On a bread slicer, a lever sets the slice thickness, and this is the graduated plate that it swings over and clamps to. Take the lever's pivot as datum, angles from the travel direction, z = 0 at the oak board's face.

- Lever: underside at z = 9.5, pointer tip at radius 69. It turns on a shoulder screw with an M4 thread 5 mm long.
- Clamp bolt: M6 cup head, at radius 31, swinging from 160° (zero) to 67°, where this plate must stop it. The head, below, is 16.55 mm wide and 3.9 high; the square neck is 6.48 mm wide and 4.6 long. It pulls 420 N and must not turn.
- Board: 4 × 20 mm countersunk wood screws at radius 51.5, at 79° and 153°, under the lever's sweep.
- Handle base: 87 mm from the pivot, toward 158°.

Slices of 0 to 15 mm, by the millimetre, put the pointer at 160, 153, 146.7, 141, 135.6, 130.4, 125.2, 120.1, 115, 109.7, 104.3, 98.7, 92.8, 86.3, 79 and 70.4°. Kitchen use; 1,000 a year.

The plate must stand clear of the board, because the bolt's head travels beneath it. Three feet 4.5 mm high leave 0.6 mm under the 3.9 mm head. The plate itself is 5 mm thick, more than the bolt's 4.6 mm neck, so the nut clamps the lever and not the neck.

I cast it in grey iron in sand, mill the faces and the slot, engrave the scale and plate it with nickel. The scale, from radius 60 to 77, the slot's band and the hub hang together on two spokes 7 mm wide.

The curved slot is 7 mm wide, so the square neck slides but can't turn, and its ends stop the neck at 160° and 67°. Sixteen vee ticks, alternately 10 and 6 mm long, are at least 6.8 mm apart at the rim. A small pip marks each end of the scale, outside the pointer's reach.

The countersinks are 0.3 mm deeper than the screw heads, so the lever passes over them. The hub is tapped M4 right through.

The part in FreeCAD (millimetres):

```python
"""Quadrant."""

from math import acos, asin, atan2, cos, degrees, hypot, radians, sin, sqrt, tan

import FreeCAD as App
import Part
from FreeCAD import Vector

ARM_UNDER = 217
SHAFT_X = 541
SHAFT_Z, PIVOT_Z = 8.5, -9  # the cranks stand 30 degrees off the board at zero
THROW = 35
WEB_T = 5
END_PLAY = 0.5
INPUT_L = 38
INPUT_T = 3
DRAFT = 2
EDGE_R = 1
SCREW_D = 4
SCREW_HOLE = 4.5
HUB_AT, HUB_R = (190.5, 152), 8
QUADRANT_T, FOOT_H = 5, 4.5  # deeper than the clamp bolt's neck and head
SCALE_R, SCALE_SPAN = (60, 77), (65, 167)
CLAMP_R, CLAMP_SLOT_W, BAND_W, BAND_SPAN = 31, 7, 20, (63, 169)
FOOT_AT_R, FOOT_R, SPOKE_W, SPOKE_ANGLES = 51.5, 7, 7, (79, 153)
FOOT_SINK = 0.3  # the lever sweeps over the screws' heads
PIP_AT_R, PIP_ANGLES, PIP_R, PIP_H = 74.5, (67, 165), 1.75, 1.5  # one at each end of the scale
TICKS, TICK_STEP, TICK_L, TICK_DEPTH = 16, 1, (10, 6), 0.4  # a tick for each millimetre of slice
LEVER_ZERO, LEVER_SWING = 160, 93
LEVER_BOSS_T = 5
PIVOT_THREAD = 4
WASHER_T = 1.6
BOLT_NECK = 6.48
ROD_D = 4.5

ORIGIN, X_AXIS, Y_AXIS, Z_AXIS = Vector(0, 0, 0), Vector(1, 0, 0), Vector(0, 1, 0), Vector(0, 0, 1)


def polar(radius, angle):
    return Vector(radius * cos(radians(angle)), radius * sin(radians(angle)), 0)


INPUT_Y = ARM_UNDER - END_PLAY - WEB_T - INPUT_T
CRANK_ANGLE = degrees(asin((SHAFT_Z - PIVOT_Z) / THROW))
PIVOT_X = SHAFT_X + THROW * cos(radians(CRANK_ANGLE))
QUADRANT_TOP = FOOT_H + QUADRANT_T
WASHER_Z = QUADRANT_TOP + LEVER_BOSS_T
NUT_Z = WASHER_Z + WASHER_T + ROD_D
ROD_EYE = Vector(*HUB_AT, NUT_Z - ROD_D / 2) + polar(CLAMP_R, LEVER_ZERO)
BALL = Vector(SHAFT_X, INPUT_Y + INPUT_T / 2, SHAFT_Z + INPUT_L)
QUADRANT_HOLES = [polar(FOOT_AT_R, a) for a in SPOKE_ANGLES]
PIPS = [polar(PIP_AT_R, a) for a in PIP_ANGLES]
NECK_SHORT = degrees((BOLT_NECK - sqrt(CLAMP_SLOT_W**2 - BOLT_NECK**2)) / 2 / CLAMP_R)  # a square neck stops short in a round end
CLAMP_SLOT_SPAN = (LEVER_ZERO - LEVER_SWING - NECK_SHORT, LEVER_ZERO + NECK_SHORT)


def lever_angle(slice_t):
    """Where the lever points for a slice of that thickness."""
    turn = degrees(asin((SHAFT_Z - PIVOT_Z + slice_t) / THROW)) - CRANK_ANGLE
    pivot = Vector(PIVOT_X, 0, PIVOT_Z)
    turned = pivot + App.Rotation(Y_AXIS, turn).multVec(BALL - pivot)
    ball = turned - Vector(*HUB_AT, ROD_EYE.z)
    cosine = (ball.Length**2 + CLAMP_R**2 - (BALL - ROD_EYE).Length ** 2) / (2 * hypot(ball.x, ball.y) * CLAMP_R)
    return degrees(atan2(ball.y, ball.x) + acos(cosine))


TICK_MARKS = [(lever_angle(k * TICK_STEP), TICK_L[k % 2]) for k in range(TICKS)]


def arc_slot(radius, span, width, height):
    start, end = span
    middle = (start + end) / 2
    inner, outer = radius - width / 2, radius + width / 2
    start_tip = polar(radius, start) + polar(width / 2, start - 90)
    end_tip = polar(radius, end) + polar(width / 2, end + 90)
    arcs = [
        Part.Arc(polar(outer, start), polar(outer, middle), polar(outer, end)),
        Part.Arc(polar(outer, end), end_tip, polar(inner, end)),
        Part.Arc(polar(inner, end), polar(inner, middle), polar(inner, start)),
        Part.Arc(polar(inner, start), start_tip, polar(outer, start)),
    ]
    return Part.Face(Part.Wire([a.toShape() for a in arcs])).extrude(Vector(0, 0, height))


def upright_edges(shape):
    return [e for e in shape.Edges if e.BoundBox.ZLength > 0.5]


def outline(z, inset):
    """The plate's wires at that height, drawn in by the draft: the outside, then the windows."""
    start, end = SCALE_SPAN
    middle = (start + end) / 2
    inner, outer = SCALE_R[0] + inset, SCALE_R[1] - inset
    inner_in, outer_in = (degrees(asin(inset / r)) for r in (inner, outer))
    half_spoke = SPOKE_W / 2 - inset

    def beside_spoke(edge):
        c = edge.CenterOfMass
        return any(
            abs(abs(c.y * cos(radians(a)) - c.x * sin(radians(a))) - half_spoke) < 1e-4
            for a in SPOKE_ANGLES
        )

    outer_start, outer_end = polar(outer, start + outer_in), polar(outer, end - outer_in)
    inner_start, inner_end = polar(inner, start + inner_in), polar(inner, end - inner_in)
    sides = [
        Part.Arc(outer_start, polar(outer, middle), outer_end),
        Part.LineSegment(outer_end, inner_end),
        Part.Arc(inner_end, polar(inner, middle), inner_start),
        Part.LineSegment(inner_start, outer_start),
    ]
    scale = Part.Face(Part.Wire([s.toShape() for s in sides])).extrude(Z_AXIS)
    scale = scale.makeFillet(EDGE_R - inset, upright_edges(scale))

    band = arc_slot(CLAMP_R, BAND_SPAN, BAND_W - 2 * inset, 1)
    # the hub's seam lies inside the first spoke
    hub = Part.makeCylinder(HUB_R - inset, 1).rotated(ORIGIN, Z_AXIS, SPOKE_ANGLES[0])
    spoke = Part.makeBox(SCALE_R[0] + 1, 2 * half_spoke, 1, Vector(0, -half_spoke, 0))
    spoke = spoke.fuse(Part.makeCylinder(FOOT_R - inset, 1, Vector(FOOT_AT_R, 0, 0)))
    spokes = [spoke.rotated(ORIGIN, Z_AXIS, angle) for angle in SPOKE_ANGLES]

    plate = scale.multiFuse([band, hub, *spokes]).removeSplitter()
    plate = plate.makeFillet(EDGE_R + inset, [e for e in upright_edges(plate) if beside_spoke(e)])
    face = min(plate.Faces, key=lambda f: f.CenterOfMass.z).translated(Vector(0, 0, z))
    return sorted(face.Wires, key=lambda w: w.Length, reverse=True)


def quadrant_casting():
    """Scale, slot band and hub on two spokes; it stands on three feet."""
    bottom = outline(FOOT_H, QUADRANT_T * tan(radians(DRAFT)))
    top = outline(QUADRANT_TOP, 0)
    plate, *windows = (Part.makeLoft([low, high], True, True) for low, high in zip(bottom, top))
    for window in windows:
        plate = plate.cut(window)
    for at in [ORIGIN, *QUADRANT_HOLES]:
        plate = plate.fuse(Part.makeCone(FOOT_R - 1, FOOT_R - 0.5, FOOT_H, at))
    return plate


quadrant = quadrant_casting()
quadrant = quadrant.cut(arc_slot(CLAMP_R, CLAMP_SLOT_SPAN, CLAMP_SLOT_W, QUADRANT_TOP))
head_r = SCREW_D + FOOT_SINK
for at in QUADRANT_HOLES:
    quadrant = quadrant.cut(Part.makeCylinder(SCREW_HOLE / 2, QUADRANT_TOP, at))
    # a 90 degree countersink is as deep as its radius
    quadrant = quadrant.cut(
        Part.makeCone(head_r, 0, head_r, at + Vector(0, 0, QUADRANT_TOP), Vector(0, 0, -1))
    )
quadrant = quadrant.cut(Part.makeCylinder(PIVOT_THREAD / 2, QUADRANT_TOP))
for at in PIPS:
    quadrant = quadrant.fuse(Part.makeCylinder(PIP_R, PIP_H, at + Vector(0, 0, QUADRANT_TOP)))

vee = TICK_DEPTH * sqrt(2)
for angle, length in TICK_MARKS:  # 90 degree vees, in from the rim
    tick = Part.makeBox(2 * length, vee, vee, Vector(-length, -vee / 2, -vee / 2))
    tick = tick.rotated(ORIGIN, X_AXIS, 45)
    tick = tick.translated(Vector(SCALE_R[1], 0, QUADRANT_TOP))
    quadrant = quadrant.cut(tick.rotated(ORIGIN, Z_AXIS, angle))

result = quadrant
Part.show(result)
```
